Under a wet bench, a tank with 102 litres of spent HF and HCl stands in a room that must hold all of it after a leak. Your part is the room's right-hand wall; it also carries the spill tub above.

Coordinates: x from the bench's middle, y back from its front, z up from the floor. The room spans x -818 to -312 and y 12 to 1128, and its floor's top is at z 62. The wall starts at z 50 and meets the tub's underside, which falls from z 433 at the front to 403 at the rear. Tank walls and runners take up 11 litres.

A levelling foot's block supports the wall at y 720. From the open bay on the right a hand must reach float switches at y 120, z 76 and y 200, z 345. A 6 mm cover on a 2 mm gasket shuts that access with M5 x 18 screws. A drain pipe, 20 mm outside and 14 inside, leaves at y 1080, its bore flush with the floor.

Load: 330 N from a flooded tub and 625 N, half the full tank. 20 a year, all polypropylene around it.

Containment fixes the height of the hand opening. With its sill at z 290 the room holds 506 x 1116 x 228 mm = 129 litres, or 118 beside the tank, for the 102 that can leak. The opening is 250 x 95 mm, from y 50 to 300, and so lies beside both floats.

The wall is routed from 20 mm polypropylene, which resists the acid and can be welded along floor, tub, front and back. The eight M5 threads round the opening are blind, 12 mm deep from the dry side. The lower ones lie below the sill, and the 8 mm left behind them keeps a leak in; 12 mm sheet would be pierced.

The top edge slopes 1.5 degrees with the tub, so the wall is 383 mm high in front and 353 at the rear. The drain hole is 20.4 mm, centred at z 69.

As a beam without the foot's help it sees 955 N x 1116 / 8 = 133 N·m. The 240 mm under the opening alone would carry that at 0.7 MPa.

The model, in build123d:

```python
"""Base bulkhead. Carries the tub, and makes the holding tank's room a second containment.

Drawn lying down: x runs back from the bench's front, y up from the wall's foot (z 50 in the bench), and z from the wet face to the dry one.
"""

import math
from typing import NamedTuple
from build123d import *

class Area(NamedTuple):
    """A rectangle: (x, y) on a level piece, (x, z) on one that faces forward, (y, z) on one that faces sideways."""
    u0: float
    u1: float
    v0: float
    v1: float
    w = property(lambda a: a.u1 - a.u0)
    h = property(lambda a: a.v1 - a.v0)
    u = property(lambda a: (a.u0 + a.u1) / 2)
    v = property(lambda a: (a.v0 + a.v1) / 2)

    def grown(self, du, dv=None):
        dv = du if dv is None else dv
        return Area(self.u0 - du, self.u1 + du, self.v0 - dv, self.v1 + dv)

    def rim(self, across, up):
        """Evenly spaced places round the edge."""
        return [(self.u0 + self.w * i / (across - 1), self.v0 + self.h * k / (up - 1))
                for i in range(across) for k in range(up) if i in (0, across - 1) or k in (0, up - 1)]

    def spaced(self, pitch):
        """Places round the edge, that far apart at most."""
        return self.rim(math.ceil(self.w / pitch) + 1, math.ceil(self.h / pitch) + 1)


def about(u, v, w, h):
    return Area(u - w / 2, u + w / 2, v - h / 2, v + h / 2)


BASE = 50
DEPTH = 1140
SHEET = 12
BAR = 20
BACK_Y = DEPTH - SHEET
BAY = Area(-292, 708, 0, 310)
COVER_SCREW_LAP = 14
COVER_SCREW_PITCH = 125
COVER_CORNER = 12
BULKHEAD_X = BAY.u0 - BAR
HANDHOLE, HANDHOLE_THREAD = Area(50, 300, 290, 385), 12  # in the bulkhead, to the floats; the room holds the whole tank under its sill
TUB_Z = 430
TUB_FALL = 1.5
PIPE_D = 20
PIPE_WALL = 3
SOCKET = 14
STUB = 40
PIPE_BORE = PIPE_D - 2 * PIPE_WALL
ROOM_DRAIN = (BULKHEAD_X + STUB + SOCKET, 1080, BASE + SHEET + PIPE_BORE / 2)  # its elbow; the bore lies flush with the floor of the holding tank's room


def patch(area, r=0, mode=Mode.ADD):
    """A rectangle with corners of r; a slot where r is half its height."""
    with Locations((area.u, area.v)):
        if 2 * r >= area.h:
            SlotOverall(area.w, area.h, mode=mode)
        elif r:
            RectangleRounded(area.w, area.h, r, mode=mode)
        else:
            Rectangle(area.w, area.h, mode=mode)


def pad(area, z0, z1, r=0, on=Plane.XY, mode=Mode.ADD):
    with BuildSketch(on.offset(z0)) as outline:
        patch(area, r)
    extrude(outline.sketch, z1 - z0, dir=on.z_dir, mode=mode)


def pocket(area, z0, z1, r=0, on=Plane.XY):
    pad(area, z0, z1, r, on, Mode.SUBTRACT)


def prism(points, z0, z1, on=Plane.XY, r=0, mode=Mode.ADD):
    with BuildSketch(on.offset(z0)) as outline:
        Polygon(*points, align=None)
        if r:
            fillet(outline.vertices(), r)
    extrude(outline.sketch, z1 - z0, dir=on.z_dir, mode=mode)


def drill(d, places, z0, z1):
    with Locations(*[(u, v, (z0 + z1) / 2) for u, v in places]):
        Cylinder(d / 2, z1 - z0, mode=Mode.SUBTRACT)


def cover_screws(opening):
    return opening.grown(COVER_SCREW_LAP).spaced(COVER_SCREW_PITCH)


def tub_floor(y):
    return TUB_Z - (y - DEPTH / 2) * math.tan(math.radians(TUB_FALL))


def under_tub(foot):
    """A wall from that height up to the tub's sloping underside, counted from the bench's front and the wall's foot."""
    prism([(SHEET, 0), (BACK_Y, 0)] + [(y, tub_floor(y) - SHEET - foot) for y in (BACK_Y, SHEET)], 0, BAR)


opening = about(HANDHOLE.u, HANDHOLE.v - BASE, HANDHOLE.w, HANDHOLE.h)
with BuildPart() as part:
    under_tub(BASE)
    pocket(opening, 0, BAR, COVER_CORNER)
    drill(5, cover_screws(opening), BAR - HANDHOLE_THREAD, BAR)
    drill(PIPE_D + 0.4, [(ROOM_DRAIN[1], ROOM_DRAIN[2] - BASE)], 0, BAR)

result = part.part
```
